- Seals the gap between two halves of a hose coupling that are joined and parted by hand. Each half carries one, and the two press on each other.
- Datum: the half's front face; depths go into the half.
- Groove: 60 mm across down to 2 mm, then 62 mm across down to its floor at 4 mm. The waterway is 50 mm.
- The other half's face stops 2 mm away, with the same seal facing.
- Pressure: seawater from inside, 6.9 bar in use and 12 bar in test.
- The push to close the pair should stay under about 300 N.
- It must stay in its groove when the halves are apart.
- 3,000 a year.

A flat ring squeezed by a fifth would need at least 600 N, so I let a lip bend instead. The lip is 1.5 mm thick at its edge and about 2.8 mm at its root, and stands 2 mm proud of the face. When the halves meet at the middle of the gap, each lip is bent back by 1 mm, for an estimated 150 N that is still to be tested.

Behind the lip is a hollow, 3 mm wide where it opens to the bore. Water enters there and presses the lip onto its partner, so the seal tightens with pressure.

The rim is 62 mm across below and 60 mm above, so the groove's edge holds it when the coupling is open. The foot is 1.5 mm thick at the bore and stays out of the 50 mm waterway, which the bent lips narrow to about 49 mm.

It is nitrile rubber, compression-moulded in two plates that part away from the sealing face. The ring is stretched off the core that forms the hollow.

CAD program (OpenSCAD, mm):

```openscad
// Face gasket.

$fn = 192;

BORE = 50;
FACE_GAP = 2;

SEAL_D = 60;
SEAL_SEAT = 4;
SEAL_RIM_D = 62;
SEAL_RIM_H = 2;

// coupled, each lip is bent back by LIP_BEND, with about 150 N
LIP_D = 51;
LIP_T = 1.5;
LIP_LAND = 0.5;
LIP_BEND = 1;
LIP_ROOT_D = 55;
LIP_ROOT_R = 0.75;

SEAL_GROOVE = [
    [SEAL_D, 0],
    [SEAL_D, SEAL_SEAT - SEAL_RIM_H],
    [SEAL_RIM_D, SEAL_SEAT - SEAL_RIM_H],
    [SEAL_RIM_D, SEAL_SEAT]
];

heel = -FACE_GAP / 2;
tip = -FACE_GAP / 2 - LIP_BEND;
back = SEAL_SEAT - LIP_T;

// [diameter, z]
corners = [
    [LIP_D, tip + LIP_T],
    [LIP_D, tip],
    [LIP_D + 2 * LIP_LAND, tip],
    [SEAL_D, heel],
    for (i = [1 : len(SEAL_GROOVE) - 1]) SEAL_GROOVE[i],
    [BORE, SEAL_SEAT],
    [BORE, back]
];

// rounded root of the lip, [radius, z]
root = [
    for (a = [90 : -7.5 : -45])
        [LIP_ROOT_D / 2 - LIP_ROOT_R + LIP_ROOT_R * cos(a),
         back - LIP_ROOT_R + LIP_ROOT_R * sin(a)]
];

module gasket() {
    rotate_extrude()
        polygon(concat([for (c = corners) [c[0] / 2, c[1]]], root));
}

gasket();
```
